Needed: 2,000 rings a year to keep a stack of five glass groups, 123 g in all, pressed on its seat in a lens cell. Distances run forward from where the ring touches the front glass.

- Cell: internal thread M52 x 0.5 from 0.2 to 3.1 mm, with a 52.2 mm relief behind it. Ahead of the thread the cell is 54.8 mm wide.
- Front glass: 49.96 mm in diameter with a 0.2 mm edge bevel and an almost flat face. Its clear diameter is 48 mm.
- Image light enters at up to 22 degrees from the axis.
- The ring is tightened from the front and must not push the glass sideways, since the cell's bore centres it.

Only a narrow band of glass, between 48 mm and the edge bevel, may be touched. A flat rear face with a 48 mm bore presses there, so it loads the glass along the axis and leaves centring to the cell.

The ring is 2.5 mm long, which engages about 2.3 mm of the M52 thread, ample for 1.2 N of glass.

Its bore stays at 48 mm for only 0.3 mm, then opens to 50 mm at the front. That cone leans 24 degrees, a little more than the steepest image light. A straight bore would shade the corners.

It is turned and parted from 6061 aluminium tube, then anodised black because it faces the light. Two notches, 1.5 mm wide and 0.8 mm deep, take a spanner.

The model, in FreeCAD:

```python
"""Front retainer."""

import FreeCAD as App
import Part
from FreeCAD import Vector

FRONT_D = 80
NOTCH_W, NOTCH_DEPTH = 1.5, 0.8
FRONT_RETAINER_D = 52
FRONT_RETAINER_L = 2.5
BORE, CLEAR = 50, 48

# A half section as (radius, z)
FRONT_RETAINER = [
    (CLEAR / 2, 0),
    (FRONT_RETAINER_D / 2, 0),
    (FRONT_RETAINER_D / 2, FRONT_RETAINER_L),
    (BORE / 2, FRONT_RETAINER_L),
    (CLEAR / 2, 0.3),
]

points = [Vector(r, 0, z) for r, z in FRONT_RETAINER]
section = Part.Face(Part.makePolygon(points + points[:1]))
body = section.revolve(Vector(0, 0, 0), Vector(0, 0, 1), 360)

notch = Part.makeBox(
    FRONT_D, NOTCH_W, 2 * NOTCH_DEPTH,
    Vector(-FRONT_D / 2, -NOTCH_W / 2, FRONT_RETAINER_L - NOTCH_DEPTH),
)

result = body.cut(notch)
Part.show(result)
```
